Inside a round electronics housing of 102 mm bore, a power converter hangs under a tray and must be pressed down against the tube's floor. The push comes from a wedge lock, 6.4 mm square and 48 mm long, which lies along the top of the bore and spreads with 350 N; this part carries it and passes the force to the tray. Heights are from the housing's axis. The tray's top is 7 mm below it, with 3.4 mm holes 41 mm either side of the middle. A board 72 mm wide lies between, its top 0.6 mm above the axis, and cables near the middle run up to 31 mm above it. The lock has an M2.5 thread in the middle of its base. The space is dry, and 300 are needed a year.

The force has to go round a board and its cables, so the part is a portal. I laser-cut it from 10 mm 6061 plate and tumble it, with no bending or welding.

The lock fills the top of the bore, so its seat comes 44.5 mm above the axis. A notch 6.8 mm wide and 2 mm deep keeps it in line, and a screw from below holds it. The crown's underside is at 35 mm, clear of the cables, which leaves 9.5 mm of depth under the lock.

As a plain beam between legs 82 mm apart, the crown sees 350 × 82 / 4 = 7.2 N m. With the 2.9 mm screw hole taken out, that is 67 MPa, well under the alloy's yield near 275.

The legs are 8 mm wide, from 37 to 45 mm off the middle, and pass the board with 1 mm to spare. Each is tapped M3 from below. The shoulders slope inward to follow the bore.

The part in CadQuery (millimetres):

```python
"""Arch."""

import math
import cadquery as cq

PITCH = {2: 0.4, 2.5: 0.45, 3: 0.5, 4: 0.7, 5: 0.8, 6: 1, 8: 1.25}
CLEAR = {2: 2.4, 2.5: 2.9, 3: 3.4, 4: 4.5, 5: 5.5}
HULL_BORE = 102
PLATE_T = 10
TRAY_TOP = -7
LOCK = (6.4, 48)
LOCK_SEAT = 2
LOCK_Z = round(math.sqrt(HULL_BORE ** 2 - LOCK[0] ** 2) / 2 - LOCK[0], 1)
ARCH_LEG, ARCH_KNEE, ARCH_CROWN, ARCH_UNDER = (37, 45), (11, 14), 12.5, 35  # inside and outside; half its top; its height inside
SIDES = (-1, 1)


def mirrored(corners):
    """The corners of a right half, and those of the left half after them."""
    return [*corners, *[(-c[0], *c[1:]) for c in reversed(corners)]]


def plate(corners, thickness):
    """A plate through corners (x, y) or (x, y, fillet radius)."""
    body = cq.Workplane("XY").polyline([c[:2] for c in corners]).close().extrude(thickness)
    for x, y, radius in (c for c in corners if len(c) > 2):
        body = body.edges(cq.selectors.NearestToPointSelector((x, y, thickness / 2))).fillet(radius)
    return body


SHORT_THREAD = 8
ARCH_TAPS = [(s * sum(ARCH_LEG) / 2, PLATE_T / 2) for s in SIDES]
LOCK_HOLE = [(0, PLATE_T / 2)]


def make_arch():
    """Stands on the tray over the converter; y is the height from the housing's axis. The wedge lock on its crown bears on the tube, and so presses the converter down."""
    top, seat = LOCK_Z + LOCK_SEAT, LOCK[0] / 2 + 0.2
    arch = plate(mirrored([(seat, LOCK_Z), (seat, top), (ARCH_CROWN, top, 3), (ARCH_LEG[1], ARCH_KNEE[1], 8), (ARCH_LEG[1], TRAY_TOP),
                           (ARCH_LEG[0], TRAY_TOP), (ARCH_LEG[0], ARCH_KNEE[0], 8), (ARCH_CROWN, ARCH_UNDER, 8)]), PLATE_T)
    # Blind threads, with the tap drill three pitches deeper.
    arch = (
        arch.copyWorkplane(cq.Workplane("XZ", origin=(0, TRAY_TOP, 0)))
        .pushPoints(ARCH_TAPS).hole(3, SHORT_THREAD)
        .pushPoints(ARCH_TAPS).hole(3 - PITCH[3], SHORT_THREAD + 3 * PITCH[3])
    )
    return (
        arch.copyWorkplane(cq.Workplane("XZ", origin=(0, ARCH_UNDER, 0)))
        .pushPoints(LOCK_HOLE).hole(CLEAR[2.5], LOCK_Z - ARCH_UNDER)
    )


result = make_arch()
```
